A robot's cable harness lies in a split rubber block on the arm. Something must press that block down and keep it there while the harness tugs.

Datum: the arm's flat face and the harness's centre line.

- Block, uncompressed: 58 mm wide and standing 56.5 mm above the face. It has a waist 30 mm long between two rims that stand 4.5 mm proud at the sides and 3.5 on top.
- It should be squeezed by about 1 mm across and 1.5 mm in height.
- Arm: two M8 threads, 14 mm deep, 46 mm either side of the centre line.
- Harness pull: 100 N along the cables.
- Oil mist, scale and shaking; fitted and removed with a hex key.

Two go on each robot, so 3,000 a year.

The rubber does the gripping; the steel only has to close to a fixed size. A strip of 2 mm DC01, laser-cut and folded four times into a saddle, does that without adjustment.

Inside it is 57 mm wide and 55 high. When both feet touch the arm, the block is squeezed by 1 mm and 1.5 mm, however hard the screws are turned. The strip is 30 mm wide and drops between the block's rims, which then keep it from walking along the harness.

Each foot has a 9 mm hole at 46 mm from the centre and ends 12 mm beyond it. The screw head clears the upright by 9 mm, enough for a hex key. An M8 × 12 screw has 10 mm in the thread. All bends share a 2 mm inner radius, and the corners are rounded so they don't cut the sleeve.

CAD program (FreeCAD, mm):

```python
"""Arm clamp."""

import math
import FreeCAD as App
import Part
from FreeCAD import Vector

CLEAR = {4: 4.5, 5: 5.5, 6: 6.6, 8: 9, 10: 11, 12: 13.5, 16: 17.5, 20: 22}


def outline(corners, y):
    """A face from corners (x, z) or (x, z, radius)."""
    runs = []
    for before, here, after in zip(corners[-1:] + corners[:-1], corners, corners[1:] + corners[:1]):
        p = Vector(here[0], y, here[1])
        if len(here) < 3:
            runs.append((p,))
            continue
        u = (Vector(before[0], y, before[1]) - p).normalize()
        v = (Vector(after[0], y, after[1]) - p).normalize()
        half = math.acos(u.dot(v)) / 2
        leg, rise = here[2] / math.tan(half), here[2] / math.sin(half) - here[2]
        runs.append((p + u * leg, p + (u + v).normalize() * rise, p + v * leg))
    return joined(runs)


def joined(runs):
    """A face from points and three-point arcs, with lines between them."""
    edges = []
    for run, following in zip(runs, runs[1:] + runs[:1]):
        if len(run) == 3:
            edges.append(Part.Arc(*run).toShape())
        if (following[0] - run[-1]).Length > 1e-6:
            edges.append(Part.LineSegment(run[-1], following[0]).toShape())
    return Part.Face(Part.Wire(edges))


CLAMP_BOLTS = [(-46, 0), (46, 0)]
CLAMP_W = 30
CLAMP_GAP = 57
ARM_LINER_ROOF = 55  # height over the clamp's feet


def saddle(inside, height, t, bolts=CLAMP_BOLTS):
    """A clamp over the harness."""
    x, end = inside / 2, bolts[1][0] + 12
    under = [(-end, 0), (-x, 0, 2 * t), (-x, height, t), (x, height, t), (x, 0, 2 * t), (end, 0)]
    upper = [(-end, t), (-x - t, t, t), (-x - t, height + t, 2 * t),
             (x + t, height + t, 2 * t), (x + t, t, t), (end, t)]
    part = outline(under + upper[::-1], CLAMP_W / 2).extrude(Vector(0, -CLAMP_W, 0))

    # upright edges at the ends of the feet
    ends = [e for e in part.Edges
            if abs(e.Length - t) < 1e-6 and abs(abs(e.CenterOfMass.x) - end) < 1e-6]
    part = part.makeFillet(SHEET_CORNER, ends)

    holes = [Part.makeCylinder(CLEAR[8] / 2, t, Vector(u, v, 0)) for u, v in bolts]
    return part.cut(holes)


SHEET_CORNER = 3

result = saddle(CLAMP_GAP, ARM_LINER_ROOF, 2)
Part.show(result)
```
